A 24 V power supply has to go into a control box whose walls are already welded, and come out again for repair, with every screw driven from the open front. Design what goes between supply and box.

The supply measures 159 x 97 x 30 mm, weighs 0.5 kg and has four M3 threads in its back at 117 x 77 mm. They take 2 mm of screw at most. The shortest screw we keep is M3 x 4, used with a 0.5 mm washer. The box's back has four M4 standoffs, which stand 6.5 mm high inside, at 172 x 56 mm on the same centre. The heads of the four M6 screws that hold the box also stand on its back, under the supply's place, 6 mm high and at least 21 mm from the supply's threads, centre to centre. The front opening is 108 mm wide and 203 mm high.

The supply's metal case must stay in contact with bare metal. It is dry inside. 300 a year.

The supply's threads are in its back, out of reach once it sits in the box. So it is screwed to a flat plate on the bench, and the plate is then screwed to the standoffs from the front.

The screws set the thickness: 4 mm less two 0.5 mm washers and 1.5 mm of sheet leaves 1.5 mm, or three threads, in the supply. Half a kilogram asks for no more. A single washer would leave exactly the 2 mm allowed and nothing for tolerance: a screw 0.2 mm too long, on washer and sheet 0.1 mm too thin, goes 2.3 mm in. With the second washer, even one 0.05 mm too thin, that screw goes 1.85 mm in. So each M3 screw gets two washers. The sheet is galvanised DX51D, laser-cut and left uncoated, so the supply's case touches zinc and not paint.

At 184 x 104 mm it passes the opening with 2 mm on each side. The M4 holes lie 6.5 mm beyond the supply's ends, which leaves room for the screw heads and a key. The M3 heads underneath, 2.7 mm high with two washers, fit within the standoffs' 6.5 mm and lie well beside the M6 heads, which the plate clears by 0.5 mm.

The model, in build123d:

```python
"""Supply tray."""

from build123d import *

CASE_T = 1.5
SUPPLY_HOLES = (117, 77)  # M3 x 4 with two 0.5 washers each: the supply takes 2 mm of screw at most
TRAY_L = 184
TRAY_W = 104
TRAY_HOLES = (172, 56)
CLEAR = {3: 3.4, 4: 4.5, 5: 5.5, 6: 6.6, 8: 9, 10: 11}


def grid(pitches, centre=(0, 0)):
    return [(centre[0] + i * pitches[0] / 2, centre[1] + j * pitches[1] / 2) for i in (-1, 1) for j in (-1, 1)]


with BuildPart() as tray:
    with BuildSketch():
        RectangleRounded(TRAY_L, TRAY_W, 4)
        for d, pitches in ((CLEAR[3], SUPPLY_HOLES), (CLEAR[4], TRAY_HOLES)):
            with Locations(*grid(pitches)):
                Circle(d / 2, mode=Mode.SUBTRACT)
    extrude(amount=CASE_T)

result = tray.part
```
